Users of a small pneumatic gripper add a magnetic switch to read its piston. This part holds the switch against the flat front of the cylinder.

- Switch: round 4 mm C-slot type, slid in from one end, with its own set screw, a lamp and a lead. It should stop at a repeatable depth.
- Cylinder face: two M1.6 threads, 9 mm apart, on a line 4.8 mm beside the switch's axis. Cap-screw heads are 3 mm.
- A groove 4 mm wide and 0.4 mm deep crosses the face at right angles to the switch. Its middle is 0.5 mm below the upper thread, so that screw has no face under it.
- Room: 9 mm out from the face, 20 mm along the switch.
- Load: the pull of the lead and the set screw's clamping.
- 5 to 90 °C; 6,000 a year.

The set screw presses the switch against the bracket's roof, so the plastic must be stiff when warm: polyamide with 30% glass, injection moulded.

The channel is 4.1 wide and 4.1 deep, open toward the cylinder, so the mould's core forms it directly. At its lower end a 1 mm wall stops the switch. The bar over it is 5.1 high, which leaves a 1 mm roof, and two windows show the lamp and reach the set screw.

A 2 mm flange carries two bosses, 3.3 high, under the M1.6 heads. The bar is scalloped there to clear the heads. Under the upper boss a 2.8 mm spigot stands 0.4 proud and rests on the groove's floor, so tightening that screw does not bend the flange. Outer faces have 1° of draft.

The model, in CadQuery:

```python
"""Sensor bracket."""

import cadquery as cq

GROOVE_DEPTH = 0.4
SWITCH_X, SWITCH_TO_SCREWS = 3.7, 4.8
BRACKET_SCREW_Z = 6.2
BRACKET_PITCH = 9
BRACKET_SCREWS = [(SWITCH_X + SWITCH_TO_SCREWS, BRACKET_SCREW_Z + k * BRACKET_PITCH) for k in (0, 1)]
SPIGOT_D = 2.8
PLASTIC_DRAFT = 1
BRACKET_Z, BRACKET_H = -0.7, 18.2
BAR_W, BAR_T, BAR_CHAMFER = 6.3, 5.1, 0.5
FLANGE_X, FLANGE_T, FLANGE_R = 7.1, 2, 0.8
BOSS_W, BOSS_H, BOSS_T = 4.4, 4.2, 3.3
SWITCH_W, SWITCH_R, STOP_T, STOP_OPENING = 4.1, 1.5, 1, 2.2  # for a round 4 mm C-slot switch
BRACKET_HOLE_D, SCALLOP_D = 1.8, 3.6
WINDOW_W, WINDOWS = 1.5, [(6.3, 5.4), (14.7, 3)]  # middle, length
BOSSES = [(SWITCH_TO_SCREWS, z - BRACKET_Z) for x, z in BRACKET_SCREWS]
THIRD_HOLE = (SWITCH_TO_SCREWS, 1.9)  # takes no screw on this size of gripper


def switch_channel():
    """Room for a round 4 mm magnetic switch, with a stop at its lower end; the switch's own set screw clamps it against the roof."""
    opening = cq.Workplane("XY").box(SWITCH_W, 2 * STOP_OPENING, STOP_T, centered=(True, True, False))
    return (
        cq.Workplane("XY", origin=(0, 0, STOP_T))
        .box(SWITCH_W, 2 * SWITCH_W, BRACKET_H - STOP_T, centered=(True, True, False))
        .edges("|Z")
        .fillet(SWITCH_R)
        .union(opening)
    )


# Bar over the switch, scalloped for the screw heads
bracket = (
    cq.Workplane("XZ")
    .center(0, BRACKET_H / 2)
    .rect(BAR_W, BRACKET_H)
    .extrude(BAR_T, taper=PLASTIC_DRAFT)
    .faces("<Y")
    .edges()
    .chamfer(BAR_CHAMFER)
)
for places, floor in ((BOSSES, BOSS_T), ([THIRD_HOLE], FLANGE_T)):
    bracket = bracket.cut(
        cq.Workplane("XZ").workplane(offset=floor).pushPoints(places).circle(SCALLOP_D / 2).extrude(BAR_T)
    )

# Flange with two screw bosses
flange = (
    cq.Sketch()
    .push([((FLANGE_X + SWITCH_W / 2) / 2, BRACKET_H / 2)])
    .rect(FLANGE_X - SWITCH_W / 2, BRACKET_H)
    .reset()
    .vertices(">X")
    .fillet(FLANGE_R)
)
bracket = bracket.union(cq.Workplane("XZ").placeSketch(flange).extrude(FLANGE_T, taper=PLASTIC_DRAFT))
boss = cq.Sketch().rect(BOSS_W, BOSS_H).vertices().fillet(FLANGE_R)
for x, z in BOSSES:
    bracket = bracket.union(
        cq.Workplane("XZ", origin=(x, -FLANGE_T, z))
        .placeSketch(boss)
        .extrude(BOSS_T - FLANGE_T, taper=PLASTIC_DRAFT)
    )
spigot = (
    cq.Workplane("ZX", origin=(BOSSES[1][0], 0, BOSSES[1][1]))
    .circle(SPIGOT_D / 2)
    .extrude(GROOVE_DEPTH, taper=PLASTIC_DRAFT)
)
bracket = bracket.union(spigot).cut(switch_channel())

# Windows for the switch's lamp and clamp, and the screw holes
for z, length in WINDOWS:
    bracket = bracket.cut(
        cq.Workplane("XZ").center(0, z).slot2D(length, WINDOW_W, 90).extrude(BAR_T, both=True)
    )
bracket = bracket.cut(
    cq.Workplane("XZ").pushPoints([*BOSSES, THIRD_HOLE]).circle(BRACKET_HOLE_D / 2).extrude(BAR_T, both=True)
)

result = bracket
```
